A child must be able to draw this battery tray out of a small quadcopter's tail with one finger, at up to 10 N. With z from the floor and x from the craft's centre (nose −x), it slides on rails at y ±6, z 12.9, in a bay 23.5 mm wide, flared at its mouth, under a deck at z 25, and its outer end completes the body's underside, from z 10.2 up to z 20, behind a seam that is upright at x 20.8 to z 14.4 and then rakes back at 35° to the horizontal. Just ahead of the seam the belly has a scoop for the fingertip, 16 mm wide and 1.4 mm deep. Inside go a pouch cell of 37 × 20.5 × 9 mm, which may swell by 0.9 mm, and a socket of 4.2 × 9 × 5 mm that meets two fixed blades at z 21.3, 4 mm apart, with tips at x −8.2; a 1 mm lid closes it for good. The lid's front corners are barbs, 21 mm across in front, and two upright latches of the belly, beside the tray's nose at x −9.7, y ±11, hold the tray in by them. We need 100,000 a year.

Tray and tail cap are one ABS moulding, so the finger's pull goes straight into the part that holds the cell. ABS also welds well to a lid.

The tray is 23 mm wide, with 0.25 mm of play each side. Its nose tapers at 30° to about 16 mm, which clears the latches, and a 1.4 mm chamfer underneath helps it onto the rails. The lid's barbs are wider than the nose, so the closed tray finds the bay only about 1.2 mm off centre, plus what the flared mouth takes up. The walls are 0.9 mm at the rim. From floor to rim there are 10 mm, which holds the cell, 0.1 mm of tape and the swelling.

A bulkhead behind the socket takes the push of the blades, so it never reaches the pouch. A notch in it passes the leads, and one in the front wall lets the blades in. Under the cap a 16 mm wide grip stands 0.5 mm proud for a fingernail. With the 1.4 mm of the cap's front edge that the scoop lays bare, the finger has 1.9 mm to pull on. Pockets core out the cap's thick shoulders.

The part in CadQuery (millimetres):

```python
"""Battery case."""

import math
import cadquery as cq

DRAFT = 0.6
LEAN = math.tan(math.radians(DRAFT))
WALL = 1.0
PLAY = 0.25
SIDES = (1, -1)
RING_Z = 20
PLAN = [(-52, 0), (-50.5, 4.4), (-46.5, 8.1), (-40, 11.3), (-30, 14.1), (-15, 15.9), (0, 16.4), (15, 16), (27, 15.1), (34, 14.2), (38.3, 12), (40.5, 7), (41, 0)]
BELLY_Z = 10.2
HULL = [(BELLY_Z, -40, 26, 7.4), (10.4, -41, 27.5, 8.8), (11, -42.5, 29.6, 10.5), (12, -44, 31.8, 12.3), (13.3, -45.5, 33.5, 13.8), (15, -47.5, 35.4, 15.3), (17.4, -49.4, 37, 15.95), (RING_Z, -51, 38.2, 16.2)]
KEEL_TOP, FLANK_FOOT = (14.2, -46.3, 34.3, 14.4), (13.7, -46.3, 34.3, 14.6)  # the flanks overhang the keel in a crease
GLUE = 0.05
DECK_Z = 25
SEAM_X, SEAM_ANGLE = 20.8, 35
GRIP_X, GRIP_SIZE, GRIP_PROUD = 22.8, (3, 16), 0.5
CELL_SIZE = (37, 20.5, 9)
CELL_X = 12.3
TAPE = 0.1
SWELL = 0.9
CASE_FRONT, CASE_HALF, CASE_Z, CASE_WALL, CASE_CHAMFER = -12.7, 11.5, 12.9, 0.9, 1.4
CASE_TAIL, CASE_CORNER, TAPER_X, TAPER_ANGLE = 37.7, 35.4, -6.5, 30  # the tray's round tail, and its nose, which tapers to clear the latches
CELL_Z = CASE_Z + CASE_WALL + TAPE
CASE_TOP = CELL_Z + CELL_SIZE[2] + SWELL
SOCKET_SIZE = (4.2, 9, 5)
TAB_SIZE = (4.8, 0.8, 2.8)
FUNNEL = 0.8
PIN_PITCH = 4
SOCKET_X, SOCKET_Z = CASE_FRONT + CASE_WALL + 0.2 + SOCKET_SIZE[0] / 2, CASE_TOP - SOCKET_SIZE[2]
BULKHEAD_X = SOCKET_X + SOCKET_SIZE[0] / 2 + 0.1 + CASE_WALL / 2
CELL_LEAD_D = 1.2


def waterline(z, front, tail, half):
    """The body's plan, stretched from front to tail and to a half width."""
    loop = PLAN + [(x, -y) for x, y in PLAN[-2:0:-1]]
    runs = [0.0]
    for a, b in zip(loop, loop[1:] + loop[:1]):
        runs.append(runs[-1] + math.dist(a, b))
    start, end, widest = PLAN[0][0], PLAN[-1][0], max(y for _, y in PLAN)
    points = [cq.Vector(front + (x - start) * (tail - front) / (end - start), y * half / widest, z) for x, y in loop]
    return cq.Wire.assembleEdges([cq.Edge.makeSpline(points, periodic=True, parameters=runs)])


def inset(rows, depth):
    """Waterlines that lie depth inside those given, measured square to the surface."""
    out = []
    for k, (z, front, tail, half) in enumerate(rows):
        a, b = rows[max(k - 1, 0)], rows[min(k + 1, len(rows) - 1)]
        side, fore, aft = (math.atan2(way * (b[i] - a[i]), b[0] - a[0]) for i, way in ((3, 1), (1, -1), (2, 1)))
        along = lambda slope: depth * (1 - math.sin(side) * math.sin(slope)) / math.cos(slope)
        out.append((z + depth * math.sin(side), front + along(fore), tail - along(aft), half - depth * math.cos(side)))
    return out


def lofted(rows):
    return cq.Workplane(obj=cq.Solid.makeLoft([waterline(*row) for row in rows]))


def hull(depth=0):
    """The lower body, or the room that lies depth inside it and is open above."""
    if not depth:
        return lofted(HULL[:5] + [KEEL_TOP]).union(lofted([FLANK_FOOT] + HULL[5:]))
    rows = [(z, front + 0.3 * depth, tail, half) for z, front, tail, half in inset(HULL, depth)]  # a little thicker toward the nose
    _, front, tail, half = rows[-1]
    return lofted(rows + [(RING_Z + 2, front - 0.6, tail + 0.6, half + 0.1)])


def across(corners, half=30):
    """A side outline drawn out to both sides."""
    return cq.Workplane("XZ").polyline(corners).close().extrude(half, both=True)


def rib(at, size, z0, z1):
    """A rectangular rib or pocket with draft: size at z1, wider at z0."""
    more = 2 * LEAN * abs(z1 - z0)
    return (
        cq.Workplane("XY", origin=(*at, z0))
        .rect(size[0] + more, size[1] + more)
        .workplane(offset=z1 - z0)
        .rect(*size)
        .loft(ruled=True)
    )


def behind_seam(gap=0.0):
    """All that lies behind the seam between belly and battery: upright under the tray, raked above."""
    x, knee = SEAM_X + gap, CASE_Z + CASE_CHAMFER + 0.1
    return across([(x, 5), (60, 5), (60, 30), (x + (30 - knee) / math.tan(math.radians(SEAM_ANGLE)), 30), (x, knee)])


def tray_plan(z, depth):
    """The tray's plan at one height, depth inside its widest: a tapered nose, straight sides and a round tail."""
    half, front, angle = CASE_HALF - depth, CASE_FRONT + depth, math.radians(TAPER_ANGLE)
    shoulder = TAPER_X + depth * math.tan(angle / 2)
    corner, nose = CASE_CORNER - 0.7 * depth, half - (shoulder - front) * math.tan(angle)
    return (
        cq.Workplane("XY", origin=(0, 0, z))
        .moveTo(corner, half)
        .lineTo(shoulder, half)
        .lineTo(front, nose)
        .lineTo(front, -nose)
        .lineTo(shoulder, -half)
        .lineTo(corner, -half)
        .threePointArc((CASE_TAIL - depth, 0), (corner, half))
        .close()
        .val()
    )


def tray(*rows):
    """A solid through plans of the tray; rows are height and depth."""
    return cq.Workplane(obj=cq.Solid.makeLoft([tray_plan(*row) for row in rows], True))


def case_room(more=0.0):
    """The room for cell and socket, which opens upward."""
    floor, end, wall, corner = CASE_Z + CASE_WALL - more, CELL_X + CELL_SIZE[0] / 2 + 0.2 + more, CASE_WALL + 0.1 - more, CASE_CHAMFER - 0.6
    return (
        tray((floor, wall + 0.1 + corner), (floor + corner, wall + 0.1), (DECK_Z, wall - 0.01))
        .intersect(across([(-20, 0), (end, 0), (end, floor), (end + 5, RING_Z - 0.5), (end + 7, RING_Z + 1), (end + 7, 30), (-20, 30)]))
        .union(rib((SEAM_X + 5.7, 0), (8.6 + 2 * more, 14 + 2 * more), CASE_Z + 2, BELLY_Z).intersect(hull(WALL + 0.1 - more)))
    )


def cap_pockets():
    """They core out the end cap's shoulders, each side of the tray."""
    return hull(WALL + 0.1).intersect(rib((SEAM_X + 4, 0), (9, 40), RING_Z + 1, 16))


# The end cap, which is the lower half of the tail, with its nail grip
cap_top = RING_Z - PLAY
grip = (
    cq.Workplane("XY", origin=(GRIP_X, 0, BELLY_Z + 0.6))
    .slot2D(GRIP_SIZE[1], GRIP_SIZE[0], 90)
    .extrude(-0.6 - GRIP_PROUD, taper=20)
)
case = (
    hull()
    .intersect(behind_seam(GLUE))
    .intersect(across([(0, 0), (60, 0), (60, cap_top), (0, cap_top)]))
    .cut(cap_pockets())
    .union(grip)
)

body = tray((CASE_Z, CASE_CHAMFER), (CASE_Z + CASE_CHAMFER, 0), (CASE_TOP, 0.1)).intersect(
    across([(-20, 0), (26, 0), (26, CASE_Z), (33, RING_Z - 1.5), (40, RING_Z), (40, 30), (-20, 30)])
)
case = case.union(body).cut(case_room())

# The bulkhead that shuts off the cell and backs the socket, the socket's seat, and the notches for tabs and leads
bulkhead = rib((BULKHEAD_X, 0), (CASE_WALL, 2 * CASE_HALF), CASE_Z + 0.5, CASE_TOP - 0.1)
for s in SIDES:
    bulkhead = bulkhead.union(
        rib((SOCKET_X - 0.2, s * (SOCKET_SIZE[1] + CASE_WALL + 0.3) / 2), (SOCKET_SIZE[0] + 1, CASE_WALL), CASE_Z + 0.5, CASE_TOP - 1.2)
    )
bulkhead = bulkhead.union(
    rib((SOCKET_X - 0.8, 0), (SOCKET_SIZE[0], CASE_WALL), CASE_Z + 0.5, SOCKET_Z - 0.05)
).intersect(case_room(0.4))

case = (
    case.union(bulkhead)
    .cut(rib((BULKHEAD_X, 0), (2, PIN_PITCH + CELL_LEAD_D + 0.4), CASE_TOP + 1, CELL_Z + 0.4))
    .cut(rib((CASE_FRONT, 0), (3, PIN_PITCH + TAB_SIZE[1] + 2 * FUNNEL + 0.4), CASE_TOP + 1, SOCKET_Z + 0.2))
)

result = case
```
